Design the beam that joins a drone's hub to a pair of motors, one above the other. Measured from the root, it is 263 mm long between two shoulders. A fitting enters each end by 24 mm, with M3 threads on both sides, 6 mm from the beam's end and 9 mm above and below its middle. A carrier with two speed controllers, 84 mm long, 19 mm wide and 29 mm high, slides in from the tip and takes M3 screws from below at 86 and 162 mm. A lamp's lead leaves underneath at 215 mm.

The motor axis lies 51 mm beyond the tip, with about 0.65 kg there and up to 76 N of lift. The rotors turn at 50 to 63 rev/s in hover and their blades pass at twice that; the beam must ring at neither. It works outdoors, and we need 160 a year.

Stiffness decides this beam, not strength. It has to ring between 63 and 100 Hz, and it has to be hollow for the controllers. An octagonal tube of 6063-T6, 30 mm wide and 38 mm high, does both. Its bore of 25.6 x 35.6 mm leaves 3.3 mm beside the carrier on each side.

The tube is narrower than it is high, so it needs help sideways. The side walls are therefore 2.2 mm, while top and floor stay at 1.2 mm. I expect about 80 Hz, to be tested. At the root, 76 N x 314 mm / 1,740 mm³ gives only 14 MPa.

Making it is a saw cut and a drilling jig: eight 3.4 mm holes for the end fittings, two in the floor for the carrier, and an 8 mm hole for the lamp. A year takes 42 m of tube, and the unequal walls mean an extrusion to order.

The part in CadQuery (millimetres):

```python
"""Arm."""

import cadquery as cq

M3_CLEAR = 3.4
ARM_FROM, ARM_TO = 136, 399
ARM_LENGTH = ARM_TO - ARM_FROM
ARM_W, ARM_H, ARM_CORNER = 30, 38, 6
ARM_SIDE, ARM_FLOOR, ARM_BORE_CORNER = 2.2, 1.2, 5
ARM_SCREW_END, ARM_SCREW_Z = 6, 9
LIGHT_RADIUS, LIGHT_HOLE = 351, 8
SPREADER_RADIUS = 260
SPREADER_SCREWS = (-38, 38)


def bar(width, height, corner):
    """A bar along the arm, a rectangle with cut corners in section."""
    return (
        cq.Workplane("XY")
        .box(ARM_LENGTH, width, height, centered=(False, True, True))
        .edges("|X")
        .chamfer(corner)
    )


arm_bore = bar(ARM_W - 2 * ARM_SIDE, ARM_H - 2 * ARM_FLOOR, ARM_BORE_CORNER)
side = cq.Workplane("XZ", origin=(ARM_LENGTH / 2, -ARM_W / 2, 0))
floor = cq.Workplane("XY", origin=(-ARM_FROM, 0, -ARM_H / 2))

arm = (
    bar(ARM_W, ARM_H, ARM_CORNER)
    .cut(arm_bore)
    .copyWorkplane(side)
    .rarray(ARM_LENGTH - 2 * ARM_SCREW_END, 2 * ARM_SCREW_Z, 2, 2)
    .hole(M3_CLEAR)
    .copyWorkplane(floor)
    .pushPoints([(SPREADER_RADIUS + x, 0) for x in SPREADER_SCREWS])
    .circle(M3_CLEAR / 2)
    .cutBlind(ARM_SIDE)
    .copyWorkplane(floor)
    .pushPoints([(LIGHT_RADIUS, 0)])
    .circle(LIGHT_HOLE / 2)
    .cutBlind(ARM_FLOOR)
)

result = arm
```
